The outer half of an 80 mm mecanum wheel. It takes the drive and holds the outer ends of nine free rollers. Datum: the wheel's middle, z outward along the axle.

- Drive: a 12 mm brass hexagon from inboard, ending at z = 1; then a 6 mm collar to z = 4, where an M4 screw with an 8 mm head seats.
- Pins: nine, 2.5 x 45 mm, centred on a 64 mm circle at z = 0, 45 degrees to the axle, lying as a right-handed thread.
- Rollers: 37.6 mm long, 11.9 mm across near their ends, needing 0.3 mm end play a side.
- Inner half: meets this one at z = -6, and enters it with a spigot 39.4 mm across and 2.5 long. It closes along the axle. The spigot is a ring 1.6 mm thick with five even-spaced gaps: one 2.9 mm wide, in line with a pin's middle, and four 2 mm wide. Five 2.2 x 9.5 mm tapping screws, in line with the gaps on a 29.6 mm circle, hold it through its 2.5 mm web, which has an 18.4 mm bore.
- Loads: 35 N at the floor, 0.6 N m peak.
- Only the rollers may touch the floor, even with the wheel tilted 2 degrees.
- 4,000 a year, indoors.

Nine angled seats and a hexagon socket in one piece, 4,000 times a year, mean injection moulding. ABS is tough, holds its size and is cheap.

The main problem is getting the angled seats out of the mould. Each is blind at the pin's end and open toward the wheel's middle, so the part leaves along the axle without slides, and the inner half can close straight over the pins. The seat's back wall stops a pin from sliding out.

The seats sit in nine lugs with ball ends of 4.2 mm radius, set 0.4 mm in from the pins. They stay 1.2 mm inside the running circle.

The socket is 12 mm deep in an 18 mm boss. Draft opens it toward its mouth, so I make its floor 11.95 mm across flats, tight on the brass, to hold the wheel against tilt. The web has a 6.1 mm eye for the collar.

Five spokes join hub and rim. Between hub and drum stand five bosses for tapping screws, ribbed to the drum. One wide rib sets the inner half's angle.

CAD program (build123d, mm):

```python
"""Wheel body right."""

import functools
import math
from build123d import *

WHEEL_D = 80
COUPLER_AF = 12
COLLAR_D = 6
COLLAR_L = 3
ROLLERS, ROLLER_ANGLE = 9, 45
ROLLER_D = 16
TREAD_END_D = 11.9
ROLLER_CIRCLE_R = (WHEEL_D - ROLLER_D) / 2
CORE_L = 37
THRUST_H = 0.3
END_PLAY = 0.3
PIN_D, PIN_L, PIN_CHAMFER, PIN_PLAY, LEAD_IN = 2.5, 45, 0.25, 0.1, 0.3
LUG_FACE = CORE_L / 2 + THRUST_H + END_PLAY  # from the roller's middle, along its pin
PARTING_Z = 14  # the lugs' widest line
LUG_IN = 0.4  # the lugs stand in from their pins, and stay off the floor when the load tilts the wheels
LUG_R, LUG_ROOT_R, LUG_ROOT_CIRCLE, LUG_ROOT_ANGLE, LUG_BLEND = 4.2, 3.7, 26.9, 39, 1.2
RIM_R, RIM_Z, RIM_FACE_R, CONE_R = 30, 18, 26.3, 25
GROOVE, GROOVE_W = (22, 14.2), 0.7  # between the rim's cone and the spoke ring
DRUM_R, DRUM_BORE_R, JOINT_Z, DRUM_FLARE_Z, DRUM_FLARE_R = 22.3, 19.8, 6, 10.5, 26.5  # the halves meet JOINT_Z inboard of the middle
SPOKES, SPOKE_RING_R, SPOKE_RING_Z, HUB_Z = 5, 19.8, 14.8, 11
WEB_Z, WEB_T = 1, 2.5
BAY_R, BAY_AXES = 19, (11.5, 7.3)  # the opening between two spokes: half an ellipse
DISC_RS, DISC_Z = (10.5, 16), 11  # the ring behind the spokes
DISC_POCKET_W, DISC_POCKET_ARC = 2, 32  # cores the ring out from behind
FORK_R, FORK_W = 10.5, 6
DIMPLE_R, DIMPLE_D, DIMPLE_Z = 8.5, 1.8, 5
HUB_BORE_D = 8.4
SOCKET_AF, SOCKET_L, SOCKET_DRAFT, SOCKET_BOSS_D = COUPLER_AF - 0.05, 12, 0.55, 18  # a long socket, tight at its floor, takes the wheel's torque and tilt
BODY_SCREW_R = 14.8
BODY_BOSS_D = 5.2
BODY_PILOT_D = 1.75
TIE_W = 1.4
KEY_W = 2.8
DRAFT = 0.7
SLOPE = math.tan(math.radians(DRAFT))
UP = (Align.CENTER, Align.CENTER, Align.MIN)
DOWN = (Align.CENTER, Align.CENTER, Align.MAX)


def polar(r, angle):
    return r * math.cos(math.radians(angle)), r * math.sin(math.radians(angle))


def roller_plane(hand, k=0):
    """The middle of roller k: z runs outboard along its pin, x away from the wheel's axis."""
    tangential, axial = polar(1, ROLLER_ANGLE)
    return Plane(Rot(0, 0, k * 360 / ROLLERS) * Plane((ROLLER_CIRCLE_R, 0, 0), (1, 0, 0), (0, hand * tangential, axial)).location)


LUG_TIP = (ROLLER_CIRCLE_R - LUG_IN, PARTING_Z * math.tan(math.radians(ROLLER_ANGLE)))  # middle of a lug's ball


def lug(hand):
    """A finger that runs from the rim out to a ball round the pin."""
    tip = Vector(LUG_TIP[0], hand * LUG_TIP[1], PARTING_Z)
    root = Vector(*polar(LUG_ROOT_CIRCLE, hand * LUG_ROOT_ANGLE), PARTING_Z)
    length = (root - tip).length
    flank = math.degrees(math.acos((LUG_R - LUG_ROOT_R) / length))
    side = Plane(tip, root - tip, (root - tip).cross(Vector(0, 0, 1)))
    with BuildPart() as finger:
        with BuildSketch(side):
            with BuildLine():
                a, b = Vector(polar(LUG_R, -flank)), Vector(length, 0) + polar(LUG_ROOT_R, -flank)
                RadiusArc((-LUG_R, 0), a, -LUG_R)
                Line(a, b)
                RadiusArc(b, (length + LUG_ROOT_R, 0), -LUG_ROOT_R)
                Line((length + LUG_ROOT_R, 0), (-LUG_R, 0))
            make_face()
        revolve(axis=Axis(tip, root - tip))
        with BuildSketch(side):  # flat behind the ball, to keep the wall even
            Polygon((LUG_R, 0), (0, -2 * LUG_R), (2 * length, -2 * LUG_R), (2 * length, 0), align=None)
        extrude(amount=2 * LUG_R, both=True, mode=Mode.SUBTRACT)
    return finger.part


def roller_room(hand):
    """The room for a roller's end, open toward the wheel's middle so that it leaves the mould."""
    r, lean = TREAD_END_D / 2 + 0.5, 8
    with BuildPart() as room:
        for along, grow in ((LUG_FACE, 0), (LUG_FACE - 10, 2)):
            with BuildSketch(roller_plane(hand).offset(along)):
                with BuildLine():
                    x, y = polar(r + grow, lean)
                    flare = x + 2 * r * math.tan(math.radians(lean))
                    ThreePointArc((x, -hand * y), (0, -hand * (r + grow)), (-x, -hand * y))
                    Polyline((-x, -hand * y), (-flare, hand * (2 * r - y)), (flare, hand * (2 * r - y)), (x, -hand * y))
                make_face()
        loft(ruled=True)
    return room.part


def pin_seat(hand):
    """A blind seat for a pin's end, open only toward the wheel's middle: it leaves the mould, and the halves close straight over the pins.
    Its back wall stands square to the wheel's face, against the pin's chamfer, so a pin between two seats can neither slide nor swing out."""
    r, end = (PIN_D + PIN_PLAY) / 2, (PIN_L + PIN_PLAY) / 2
    with BuildPart() as seat:
        for along, grow in ((end, -PIN_CHAMFER), (end - PIN_CHAMFER, 0), (LUG_FACE + LEAD_IN, 0), (LUG_FACE - LEAD_IN, 2 * LEAD_IN)):
            reach = (end - along) * math.tan(math.radians(ROLLER_ANGLE + DRAFT)) - PIN_CHAMFER - min(grow, 0) + PIN_PLAY / 2
            with BuildSketch(roller_plane(hand).offset(along)):
                with Locations((0, hand * reach / 2)):
                    SlotCenterToCenter(reach, 2 * (r + grow), rotation=90)
        loft(ruled=True)
    return seat.part


def disc_pocket():
    """Cores out the ring between two spokes."""
    arc = CenterArc((0, 0), sum(DISC_RS) / 2, 180 / SPOKES - DISC_POCKET_ARC / 2, DISC_POCKET_ARC)
    with BuildPart() as pocket:
        for z in (WEB_Z - 1, DISC_Z - WEB_T):
            with BuildSketch(Plane.XY.offset(z)):
                SlotArc(arc, DISC_POCKET_W - 2 * (z - WEB_Z) * SLOPE)
        loft(ruled=True)
    return pocket.part


def lobed_rim(hand, foot, inside):
    """Drum, flared rim, conical dish and nine lugs with their pin seats. The drum ends at z = foot; inside is the outline from the groove to there."""
    finger, room, seat = lug(hand), roller_room(hand), pin_seat(hand)
    with BuildPart() as rim:
        with BuildSketch(Plane.XZ):
            with BuildLine():
                flare = (DRUM_R + (DRUM_FLARE_Z + JOINT_Z) * SLOPE, DRUM_FLARE_Z)
                Line((DRUM_R + (foot + JOINT_Z) * SLOPE, foot), flare)
                RadiusArc(flare, (DRUM_FLARE_R, PARTING_Z), DRUM_FLARE_R - flare[0] + 0.5)
                Line((DRUM_FLARE_R, PARTING_Z), (RIM_R, PARTING_Z))
                RadiusArc((RIM_R, PARTING_Z), (RIM_FACE_R, RIM_Z), -5)
                Polyline((RIM_FACE_R, RIM_Z), (CONE_R, RIM_Z), GROOVE, *inside, (DRUM_R + (foot + JOINT_Z) * SLOPE, foot))
            make_face()
        revolve(axis=Axis.Z)
        with PolarLocations(0, ROLLERS):
            add(finger)
        fillet([e for e in rim.edges().filter_by(GeomType.BSPLINE) if (e @ 0.5).Z > PARTING_Z + 0.01], LUG_BLEND)
        with PolarLocations(0, ROLLERS):
            add(room, mode=Mode.SUBTRACT)
            add(seat, mode=Mode.SUBTRACT)
    return rim.part


@functools.cache
def wheel_body(hand):
    lip = [(GROOVE[0] - GROOVE_W, GROOVE[1]), (GROOVE[0] - GROOVE_W - 0.4, SPOKE_RING_Z), (SPOKE_RING_R + 0.3, SPOKE_RING_Z), (SPOKE_RING_R, SPOKE_RING_Z - 0.7)]
    bore = SPOKE_RING_R + 0.1 - (SPOKE_RING_Z - WEB_Z) * SLOPE  # where the openings end
    dish = [(0.7 * SPOKE_RING_R, SPOKE_RING_Z - 1.3), (DIMPLE_R, HUB_Z + 1.2), (HUB_BORE_D / 2 + 0.8, HUB_Z), (HUB_BORE_D / 2 + 0.1, HUB_Z - 0.5)]
    eye = COLLAR_D / 2 + 0.05
    hub = [(HUB_BORE_D / 2, WEB_Z + COLLAR_L), (eye + COLLAR_L * SLOPE, WEB_Z + COLLAR_L), (eye, WEB_Z + LEAD_IN), (eye + LEAD_IN, WEB_Z)]
    rim = lobed_rim(hand, -JOINT_Z, [*lip, *dish, *hub, (bore, WEB_Z), (DRUM_BORE_R, 0.5 - JOINT_Z), (DRUM_BORE_R + 0.5, -JOINT_Z)])
    depth, pocket = SPOKE_RING_Z - WEB_Z, disc_pocket()
    with BuildPart() as openings:
        with BuildPart() as bay:
            for z, grow in ((WEB_Z, 0), (RIM_Z, (RIM_Z - WEB_Z) * SLOPE)):
                with BuildSketch(Plane.XY.offset(z)):
                    with Locations((BAY_R, 0)):
                        Ellipse(*(a - depth * SLOPE + grow for a in BAY_AXES))
            loft(ruled=True)
        add(bay.part.rotate(Axis.Z, 180 / SPOKES), mode=Mode.REPLACE)
        with BuildSketch(Plane.XZ):  # the ring stands across the bay
            (inner, outer), foot = DISC_RS, (DISC_Z - WEB_Z + 1) * SLOPE
            Polygon((inner - foot, WEB_Z - 1), (outer + foot, WEB_Z - 1), (outer, DISC_Z), (inner, DISC_Z), align=None)
        revolve(axis=Axis.Z, mode=Mode.SUBTRACT)
        with BuildSketch(Plane.XY.offset(SPOKE_RING_Z)) as fork:
            Polygon((FORK_R, 0), (SPOKE_RING_R + 1, -FORK_W / 2 - 0.3), (SPOKE_RING_R + 1, FORK_W / 2 + 0.3), align=None)
            fillet(fork.vertices().sort_by(Axis.X)[0], 0.7)
        extrude(amount=WEB_T - depth, taper=DRAFT)
        with Locations((0, 0, WEB_Z)):
            Cone(SPOKE_RING_R + 0.1 - depth * SLOPE, SPOKE_RING_R + 0.1, depth, align=UP, mode=Mode.INTERSECT)
        with Locations((DIMPLE_R, 0, DIMPLE_Z)):
            Cone(DIMPLE_D / 2 - 0.1, DIMPLE_D / 2, SPOKE_RING_Z - DIMPLE_Z, align=UP)
    with BuildPart() as body:
        add(rim)
        with Locations((0, 0, WEB_Z)):
            Cone(SOCKET_BOSS_D / 2 - SOCKET_L * SLOPE, SOCKET_BOSS_D / 2, SOCKET_L, align=DOWN)
            with PolarLocations(BODY_SCREW_R, SPOKES):
                Cone(BODY_BOSS_D / 2, BODY_BOSS_D / 2 + (WEB_Z + JOINT_Z) * SLOPE, WEB_Z + JOINT_Z, align=DOWN)
        for k in range(SPOKES):  # ribs tie the bosses to the drum; the wide one clocks the inner half
            with BuildSketch(Plane.XY.offset(WEB_Z)):
                with Locations(Rot(0, 0, k * 360 / SPOKES) * Pos(BODY_SCREW_R, 0)):
                    Rectangle(DRUM_BORE_R + 1 - BODY_SCREW_R, TIE_W if k else KEY_W, align=(Align.MIN, Align.CENTER))
            extrude(amount=0.5 - WEB_Z - JOINT_Z + 0.3, taper=DRAFT)
        with PolarLocations(0, SPOKES):
            add(openings.part, mode=Mode.SUBTRACT)
            add(pocket, mode=Mode.SUBTRACT)
        with Locations((0, 0, -JOINT_Z)), PolarLocations(BODY_SCREW_R, SPOKES):
            Cone(BODY_PILOT_D / 2 + 0.04, BODY_PILOT_D / 2 - 0.04, JOINT_Z + WEB_Z + 1, align=UP, mode=Mode.SUBTRACT)
            Cone(BODY_PILOT_D / 2 + 0.4, BODY_PILOT_D / 2, 0.4, align=UP, mode=Mode.SUBTRACT)
        for deep, lead in ((0, 0), (SOCKET_L - 0.5, 0), (SOCKET_L, 0.5)):  # socket for the 12 mm hexagon, with its lead-in
            with BuildSketch(Plane.XY.offset(WEB_Z - deep)):
                RegularPolygon(SOCKET_AF / 2 + deep * math.tan(math.radians(SOCKET_DRAFT)) + lead, 6, major_radius=False, rotation=30)
        loft(ruled=True, mode=Mode.SUBTRACT)
    return body.part


result = wheel_body(1)
```
